This is half the skin of a toy helicopter, on the side toward its carrying arm. It closes round a finished gearbox. Take x up from the gearbox's lower end, y aft from the rotor shaft and z sideways from the seam, in mm.

The gearbox is 36 tall. Up to x 27 it runs from y −7.8 to 13 and stands out to z 7.6. In its side is a slot, 5.4 in x by 1.6 in y, at (16.8, −4.6), to locate the skin. The other half follows your outline; it has 1.6 mm sockets at (14, −11.6), (20.2, 19.5) and (23, 44), 2.4, 2.4 and 1.5 deep.

The carrying link passes sideways below x 4, and its flange starts at z 13.8. Leads leave the gearbox at x 31, and the propeller sweeps a 37.5 radius above x 36. Keep it light: each gram needs another gram of balance. 200,000 a year, no glue.

Weight comes first, so the skin is a hollow ABS injection moulding with 1.1 mm walls, about 65 mm long and 10.4 mm from seam to flank at its widest.

The gearbox passes right through it. The opening follows the gearbox's form with 0.2 mm of play, and the skin stops at x 4.2 below, over the link. Its cabin roof, near x 24.5, leaves the leads free, and the tail's top stays under the propeller's plane.

A key, 5.2 x 1.4 mm at its tip, reaches in from the flank to z 4.2 and locates the skin in the side slot.

Three 2.6 mm posts end in pegs for the 1.6 mm sockets, with crush ribs 0.2 mm tight. Two pegs are 2.2 mm long. The tail is under 3 mm deep to either side, so the peg there is only 1.3 mm. The piece parts at the seam.

The model, in build123d:

```python
"""Inner body. The half toward the carrying arm, with the pegs."""

import functools
import math
from build123d import *

DRAFT = 1
CRUSH = 0.2  # over its crush ribs a shell's short peg is so much larger than its socket
CRUSH_R = 0.3
CORE_PLAY = 0.1  # between its ribs each is so much smaller than its socket
PEG_D = 1.6  # the sockets that pin two shells together
PEG_L = 2.2
PEG_POST_D = 2.6
LEAD_IN = 0.3
CASE_WALL = 1.1
CASE_L = 36
CASE_BELLY = -7
CASE_BACK = [(0, 8.8), (17, 13), (CASE_L, 8.6)]
CASE_HALF = 6.8
CASE_R = 5
CASE_END_R = 0.7
BAND = (5.5, 27.5, 5.4)  # raised band: from, to, up to this y
BAND_RISE = 0.8
BEAD_L = 1
BEAD_RISE = 0.4
SIDE_SLOT = (16.8, -4.6)  # takes the key of a helicopter half
SIDE_SLOT_SIZE = (5.4, 1.6)
HELI_SIDE = [  # corners of the side view: x, y, radius
    (24.6, -9, 3), (24.4, 36, 5), (35.5, 44.5, 2.6), (35.5, 49, 2.6), (19, 49.5, 3), (13.2, 42.5, 2.6),
    (17.8, 36, 2), (15.8, 19, 7), (4.2, 11, 6), (4.2, -8, 8), (13.5, -17, 5),
]
HELI_PLAN = [(-19, 5.8), (-8, 9.2), (2, 10.4), (10, 9.4), (17, 6), (24, 4), (36, 2.9), (51, 2.7)]  # y, half width
HELI_EDGE_R = 2
HELI_PEGS = [(14, -11.6, PEG_L), (20.2, 19.5, PEG_L), (23, 44, 1.3)]  # x, y, length
HELI_KEY_Z = (9.4, 4.2)  # root and tip of the key
HELI_PLAY = 0.2
HELI_BLANK = 12  # thicker than a half
SLOPE = math.tan(math.radians(DRAFT))


def drafted_box(x, y, length, width, root, tip):
    """A rib or block of that size at its tip, which thickens toward its root."""
    more = SLOPE * abs(tip - root)
    with BuildPart(mode=Mode.PRIVATE) as block:
        for z, grow in ((root, more), (tip, 0)):
            with BuildSketch(Plane.XY.offset(z)), Locations((x, y)):
                Rectangle(length + 1.2 * grow, width + 1.2 * grow)
        loft(ruled=True)
    return block.part


def drafted_boss(x, y, d, root, tip, slope=SLOPE):
    """A round boss of that diameter at its tip, which thickens toward its root."""
    way = 1 if tip > root else -1
    return Solid.make_cone(d / 2 + slope * abs(tip - root), d / 2, abs(tip - root), Plane((x, y, root), z_dir=(0, 0, way)))


def peg(x, y, d, root, tip, crush=CRUSH, slope=SLOPE):
    """A peg for a socket of that diameter: a drafted core with three straight crush ribs and a lead-in."""
    with BuildPart(mode=Mode.PRIVATE) as pin:
        add(drafted_boss(x, y, d - CORE_PLAY - 2 * slope * abs(tip - root), root, tip, slope))
        with Locations((x, y, (root + tip) / 2)):
            with PolarLocations((d + crush) / 2 - CRUSH_R, 3, 90):
                Cylinder(CRUSH_R, abs(tip - root))
        with BuildPart(mode=Mode.INTERSECT) as blunt:
            with Locations((x, y, (root + tip) / 2)):
                Cylinder(d / 2 + CRUSH, abs(tip - root))
            chamfer(blunt.edges().group_by(Axis.Z)[-1 if tip > root else 0], LEAD_IN + CRUSH)
    return pin.part


def case_band(start, end, rise, inset):
    """The raised band round the gearbox's belly side, from x = start to end."""
    low, high = CASE_BELLY - rise + inset, CASE_HALF + rise - inset
    with BuildPart(mode=Mode.PRIVATE) as band:
        with BuildSketch(Plane.YZ.offset(start)) as section:
            Polygon((low, 0), (BAND[2] - inset, 0), (BAND[2] - inset - SLOPE * high, high), (low + SLOPE * high, high), align=None)
            fillet(section.vertices().group_by(Axis.Y)[-1].sort_by(Axis.X)[0], CASE_R + rise - inset)
        extrude(amount=end - start, dir=(1, 0, 0))
        split(bisect_by=Plane((start, 0, 0), z_dir=(1, 0, -SLOPE)))
        split(bisect_by=Plane((end, 0, 0), z_dir=(-1, 0, -SLOPE)))
    return band.part


@functools.cache
def case_hull(inset=0.0):
    """Half the gearbox as a solid above the seam; a wall's inset gives its room, and a negative one the room that it needs."""
    front, rear = (inset, CASE_BACK[0][1] - 0.75 * inset), (CASE_L - inset, CASE_BACK[2][1] - 0.75 * inset)
    with BuildPart(mode=Mode.PRIVATE) as hull:
        with BuildSketch():
            with BuildLine():
                Polyline(front, (front[0], CASE_BELLY + inset), (rear[0], CASE_BELLY + inset), rear)
                ThreePointArc(rear, (CASE_BACK[1][0], CASE_BACK[1][1] - inset), front)
            make_face()
        extrude(amount=CASE_HALF - inset, dir=(0, 0, 1), taper=DRAFT)
        fillet(hull.edges().group_by(Axis.Z)[-1].filter_by(lambda e: e.length > CASE_L / 1.5), CASE_R - inset)
        if inset <= 0:
            fillet([e for f in (hull.faces().sort_by(Axis.X)[k] for k in (0, -1)) for e in f.edges() if e.center().Z > 0.1], CASE_END_R)
        add(case_band(BAND[0] + inset, BAND[1] - inset, BAND_RISE, inset))
        if inset <= 0:
            add(case_band(BAND[1] - 0.2 + inset, BAND[1] + BEAD_L - inset, BAND_RISE + BEAD_RISE, inset))
    return hull.part


@functools.cache
def heli_hull(inset=0.0):
    """Half the helicopter as a solid above the seam, or that less a wall."""
    with BuildPart(mode=Mode.PRIVATE) as hull:
        with BuildSketch() as side:
            Polygon(*[corner[:2] for corner in HELI_SIDE], align=None)
            for x, y, radius in HELI_SIDE:
                fillet(side.vertices().sort_by_distance((x, y, 0))[0], radius)
            if inset:
                offset(amount=-inset)
        extrude(amount=HELI_BLANK, dir=(0, 0, 1), taper=1.5 * DRAFT)
        with BuildSketch(Plane.YZ):
            with BuildLine():
                flank = Spline(*[(y, half - inset) for y, half in HELI_PLAN])
                Polyline(flank @ 1, ((flank @ 1).X, HELI_BLANK + 1), ((flank @ 0).X, HELI_BLANK + 1), flank @ 0)
            make_face()
        extrude(amount=CASE_L + 1, dir=(1, 0, 0), mode=Mode.SUBTRACT)
        fillet(hull.faces().sort_by(SortBy.AREA).filter_by(lambda f: f.center().Z > 1)[-1].edges(), HELI_EDGE_R - inset)
    return hull.part


def heli_half(boss_d):
    """What both halves share, above the seam: the wall, the peg bosses, the openings for the gearbox and the key in its side slot."""
    with BuildPart(mode=Mode.PRIVATE) as room:
        add(heli_hull(CASE_WALL))
        for x, y, _ in HELI_PEGS:
            add(drafted_boss(x, y, boss_d, HELI_BLANK, 0), mode=Mode.SUBTRACT)
    with BuildPart(mode=Mode.PRIVATE) as half:
        add(heli_hull())
        add(room.part, mode=Mode.SUBTRACT)
        add(case_hull(-HELI_PLAY), mode=Mode.SUBTRACT)
        add(drafted_box(*SIDE_SLOT, SIDE_SLOT_SIZE[0] - HELI_PLAY, SIDE_SLOT_SIZE[1] - HELI_PLAY, *HELI_KEY_Z))
    return half.part


with BuildPart() as body:
    add(heli_half(PEG_POST_D))
    for x, y, length in HELI_PEGS:
        add(peg(x, y, PEG_D, 0, -length))

result = body.part
```
